An inspection camera rolls endlessly when a small gearmotor walks it round a fixed bronze wheel, and this worm joins the two. The wheel has 32 teeth of module 0.7, cut right-handed at 4.36 degrees; the shafts cross at 15.83 mm. Along the worm's axis, from the plane of the wheel's axis: the motor's 3 mm shaft, with a flat, reaches in to 3.5 mm, and its mounting screws' heads begin at 9.5 mm. On the other side a 4 x 11 x 4 ball bearing lies from 10 to 14 mm and must take the thrust both ways. A bracket stands 6.5 mm from the worm's axis. The wheel slips at 1.5 N m. The drive should hold the camera with the motor off. It runs greased, in dry gas, at up to 160 rpm. 150 a year.

The wheel settles the thread: at 4.36 degrees a single start of module 0.7 has a pitch diameter of 0.7 / sin 4.36 = 9.2 mm. That angle holds the camera as long as friction stays above tan 4.36 = 0.076, which is to be tested with the grease.

It is turned and threaded from 303 bar in one piece with its journal. The thread is 9 mm long, just over the 8 mm chord in which the wheel's teeth reach the pitch line, and its 10.6 mm tip clears the bracket.

The neck (5.4 mm) and the motor hub (6.8 mm) are both thinner than the thread's 7.45 mm root, so the tool runs out freely. The motor's shaft enters a 3 mm bore and is held by an M2 set screw on its flat.

At slip the thrust is 1.5 / 0.0112 = 134 N. The journal is 3.97 mm, which leaves a film for bonding it into the bearing, so that the bearing holds it in both directions.

The part in CadQuery (millimetres):

```python
"""Roll worm."""

import math
import cadquery as cq

BEARING = {6002: (15, 32, 9), 6001: (12, 28, 8), 6802: (15, 24, 5), 6803: (17, 26, 5), 6903: (17, 30, 7), 694: (4, 11, 4), 7901: (12, 24, 6), 708: (8, 22, 7)}
SLIP = 0.03
ROLL_M = 0.7
ROLL_WORM_D = 9.2
ROLL_MOTOR_Y = 13.5
ROLL_PLATE_Y = -10
ROLL_WORM_GRUB = 6.8
THRUST_JOURNAL = BEARING[694][0] - SLIP


def backlash(module):
    return 0.08 * module


def lead_angle(module, d):
    return math.degrees(math.asin(module / d))


def worm_lead(module, d):
    return math.pi * module / math.cos(math.radians(lead_angle(module, d)))


def worm_root_width(module, d):
    return worm_lead(module, d) / 2 + backlash(module) / 4 - 2.5 * module * math.tan(math.radians(20))


def cut_worm(body, module, d, turns):
    """A right-hand thread of 20 degrees; its groove crosses +x at z = 0."""
    lead, root, tip = worm_lead(module, d), d / 2 - 1.25 * module, d / 2 + 1.2 * module
    narrow = worm_root_width(module, d) / 2
    wide = narrow + (tip - root) * math.tan(math.radians(20))
    path = cq.Wire.makeHelix(lead, lead, d / 2)
    one_turn = (
        cq.Workplane("XZ")
        .polyline([(root, -narrow), (tip, -wide), (tip, wide), (root, narrow)])
        .close()
        .sweep(path, isFrenet=True)
    )
    for k in range(-turns, turns):
        body = body.cut(one_turn.translate((0, 0, k * lead)))
    return body


tip, hub, end = ROLL_WORM_D + 2 * ROLL_M, 6.8, ROLL_MOTOR_Y - 4.5
low = ROLL_PLATE_Y - 4

worm = (
    cq.Workplane("XZ")
    .polyline([
        (0, low),
        (THRUST_JOURNAL / 2 - 0.3, low),
        (THRUST_JOURNAL / 2, low + 0.3),
        (THRUST_JOURNAL / 2, ROLL_PLATE_Y),
        (5.4 / 2, ROLL_PLATE_Y),
        (5.4 / 2, -4.5),
        (tip / 2 - 1, -4.5),
        (tip / 2, -4.5 + 1),
        (tip / 2, 4.5 - 1),
        (tip / 2 - 1, 4.5),
        (hub / 2, 4.5),
        (hub / 2, end - 0.3),
        (hub / 2 - 0.3, end),
        (0, end),
    ])
    .close()
    .revolve(360, (0, 0, 0), (0, 1, 0))
)
worm = cut_worm(worm, ROLL_M, ROLL_WORM_D, 3)
worm = worm.cut(cq.Workplane("XY", origin=(0, 0, end)).circle(3 / 2).extrude(-6))
worm = worm.cut(cq.Workplane("YZ", origin=(0, 0, ROLL_WORM_GRUB)).circle(2 / 2).extrude(-4))

result = worm
```
